A pedestal of square tubes carries a robot arm on a cart. One of its long sides needs a closing panel, which also lets cooling air in to the electronics.

Datum: x forward from the rear post's middle, z up from the base plate.
- Posts 30 mm wide at x = 0 and 82, with M4 threads at z = 226 and 648 in each.
- The back panel's outer face is at x = −16.5 up to z = 680, and at x = −37 above that. Its edge should be covered.
- A front cover between the pedestal's two side panels reaches x = 123 under the arm. Its edge should be covered too.
- A sloping cowl passes overhead: its underside falls from z = 864 at x = −37 to z = 771 at x = 124.
- Air openings of at least 2,000 mm² between the posts, below z = 190. None may pass a 4 mm rod.
- Outside this panel, the electronics' housing ends at x = 19, and a skirt 4 mm away hides all below z = 54.
- Wiped with disinfectant; carries no load but knocks.
- 100 a year.

The panel lies flat on two posts, so it needs no bends: one laser-cut sheet of 1.5 mm mild steel, powder coated against disinfectant. Four 4.5 mm holes match the posts' threads.

The rear edge follows the back panel, with the step at z = 680, and covers its edge. The top runs parallel to the cowl, 5 mm below it measured square to the slope, so the two can't rattle. The bottom stays 1 mm off the base plate. The front edge is at x = 124, just past the front cover, with its upper corner rounded to 20 mm.

Air enters through 80 slots of 8 x 3.5 mm, in four columns of twenty between the posts, ahead of the housing and above the skirt: 80 × 28 = 2,240 mm². The 3.5 mm width stops the rod.

At 860 mm tall the blank is too long for a tumbler, so both faces are brushed before coating.

The part in FreeCAD (millimetres):

```python
"""Near pedestal side, drawn flat: the brief's x = 0, z = 0 is at X = 221, Y = 142, and Z points outward from the posts.

J1 and J2 are the arm's first two axes, and the cowl's slope is square to J1. LARGE_MID is a size of the arm's large joints.
With far = True the program gives the opposite panel, which has more holes, for a mast and leads.
"""

import math
import FreeCAD as App
import Part
from FreeCAD import Vector

SHOULDER = Vector(324, 0, 1008)  # where J1 meets J2
BASE_TILT = 30  # J1 leans forward
LARGE_MID = 63
CASTOR_H = 132
PLATE_T = 10
FLOOR = CASTOR_H + PLATE_T  # top of the base plate
SLOT = (8, 3.5)
SLOT_PITCH = (11, 6.5)
TUBE = 30
POST_X = (221, 303)
PANEL_T = 1.5
PANEL_FRONT = 345
HEAD_REAR = 184
HEAD_STEP = 822
PANEL_SCREWS = (368, 790)
COWL_T = 2.5
COWL_DROP = 6.2
MAST_HOLDS = (480, 740)
CLEAR = {2.5: 2.9, 3: 3.4, 4: 4.5, 5: 5.5, 6: 6.6, 8: 9, 10: 11}
GLAND_M = 12


def sin(degrees):
    return math.sin(math.radians(degrees))


def cos(degrees):
    return math.cos(math.radians(degrees))


def outline(points, t):
    """A plate through corners (u, v); a third number rounds that corner."""
    corners = [Vector(p[0], p[1], 0) for p in points]
    plate = Part.Face(Part.makePolygon(corners + corners[:1])).extrude(Vector(0, 0, t))
    for p in points:
        if len(p) > 2 and p[2]:
            middle = Vector(p[0], p[1], t / 2)
            plate = plate.makeFillet(p[2], [e for e in plate.Edges if e.CenterOfMass.distanceToPoint(middle) < 0.01])
    return plate


J1_AXIS = Vector(sin(BASE_TILT), 0, cos(BASE_TILT))
J1 = SHOULDER - J1_AXIS * LARGE_MID
SMALL_GROMMET = 14


def slope_z(x, level):
    """The height at x of a plane square to J1, at that level of the arm's base."""
    return (J1_AXIS.dot(J1) + level - J1_AXIS.x * x) / J1_AXIS.z


BACK_T = 1.5
BACK_X, UNDER_COWL = POST_X[0] - TUBE / 2 - BACK_T, -COWL_DROP - COWL_T - 5
MAST_LEAD, CLIENT_LEAD = (262, 420), (262, 560)  # where the leads of the boom camera and of the client's stop enter the far panel
HOLDER_SCREW = (262, 760)
SPACER_D = 22


def pedestal_side(far, t):
    top = slope_z(HEAD_REAR, UNDER_COWL)
    blank = outline([(BACK_X, FLOOR + 1), (PANEL_FRONT, FLOOR + 1), (PANEL_FRONT, slope_z(PANEL_FRONT, UNDER_COWL), 20), (HEAD_REAR, top, 3), (HEAD_REAR, HEAD_STEP, 3), (BACK_X, HEAD_STEP)], t)

    holes = [((x, z), CLEAR[4]) for x in POST_X for z in PANEL_SCREWS]
    if far:
        holes += [((POST_X[1], z), SPACER_D + 8) for z in MAST_HOLDS]  # clear of the spacers' welds
        holes += [(MAST_LEAD, SMALL_GROMMET), (CLIENT_LEAD, GLAND_M + 0.3), (HOLDER_SCREW, CLEAR[4])]
    cuts = [Part.makeCylinder(d / 2, t + 2, Vector(at[0], at[1], -1)) for at, d in holes]

    slot_x, slot_y = sum(POST_X) / 2 + 4, 263
    for i in range(4):
        for j in range(20):
            x = slot_x + (i - 1.5) * SLOT_PITCH[0]
            y = slot_y + (j - 9.5) * SLOT_PITCH[1]
            cuts.append(Part.makeBox(SLOT[0], SLOT[1], t + 2, Vector(x - SLOT[0] / 2, y - SLOT[1] / 2, -1)))
    return blank.cut(cuts)


far = False
result = pedestal_side(far, PANEL_T)
Part.show(result)
```
